A connector plate sits on top of a spindle motor's body, over a well where six leads lie coiled. We need a seal between plate and body that keeps out fine dust and splashes, to IP54.

Take the plate's middle as datum, with "forward" toward the tool. The plate is 50 × 48 mm, the 48 mm lying fore and aft, with 3 mm corner radii. Four M4 screws pass through it on a pattern of 40.5 × 39.5 mm. The well in the body is 38 mm wide and 26 mm long, with 8 mm corner radii, and its centre is 5.5 mm forward.

Two 2 mm pins stand 2.5 mm out of the body, 12 mm either side of the centre line and 17 mm back. The fitter lowers the plate over them while the leads push up against it. Once tightened, plate and body are 0.8 mm apart. Both faces are flat metal. We build 3,000 spindles a year.

The gap to seal is 0.8 mm, so I use 1 mm nitrile sheet. It is squeezed by 20%, enough to follow two flat metal faces. A steel-rule die cuts the outline and every hole in one stroke.

The outside matches the plate, 50 × 48 mm. The window matches the well, 38 × 26 mm with 8 mm corners. If it were smaller, the rubber would hang over the well, where nothing squeezes it and the leads would push it about. This window leaves 6 mm of rubber at the sides and 5.5 mm at the front.

The four screw holes are 4.5 mm. The well's round corners keep at least 2.8 mm of rubber between each hole and the window, so the seal is not broken there.

Two 2.3 mm holes go over the pins with 0.15 mm of play all round. They hold the gasket in place while the plate comes down on the springy leads. Without them it could slide before the screws grip.

The part in FreeCAD (millimetres):

```python
"""Gasket."""

import FreeCAD as App
import Part
from FreeCAD import Vector

CLEAR = {3: 3.4, 4: 4.5, 5: 5.5}  # ISO 273 clearance holes
BASE_Y = 25
BASE_W = 50
BASE_L = 48
BASE_R = 3
BASE_PITCH = (40.5, 39.5)
GASKET_T = 1
WINDOW_Y = 30.5
WELL_W = 38
WELL_L = 26
WELL_R = 8
PINS = [(-12, 8), (12, 8)]
PIN_HOLE = 2.3
BASE_PINS = [(x, y - BASE_Y) for x, y in PINS]


def corners(pitch):
    return [(sx * pitch[0] / 2, sy * pitch[1] / 2) for sx, sy in ((1, 1), (-1, 1), (-1, -1), (1, -1))]


def rounded_plate(width, length, radius, y=0):
    plate = Part.makeBox(width, length, GASKET_T, Vector(-width / 2, y - length / 2, 0))
    uprights = [e for e in plate.Edges if e.BoundBox.ZLength > GASKET_T / 2]
    return plate.makeFillet(radius, uprights)


base = rounded_plate(BASE_W, BASE_L, BASE_R)
well = rounded_plate(WELL_W, WELL_L, WELL_R, WINDOW_Y - BASE_Y)
screw_holes = [Part.makeCylinder(CLEAR[4] / 2, GASKET_T, Vector(x, y, 0)) for x, y in corners(BASE_PITCH)]
pin_holes = [Part.makeCylinder(PIN_HOLE / 2, GASKET_T, Vector(x, y, 0)) for x, y in BASE_PINS]

gasket = base.cut([well] + screw_holes + pin_holes)

result = gasket
Part.show(result)
```
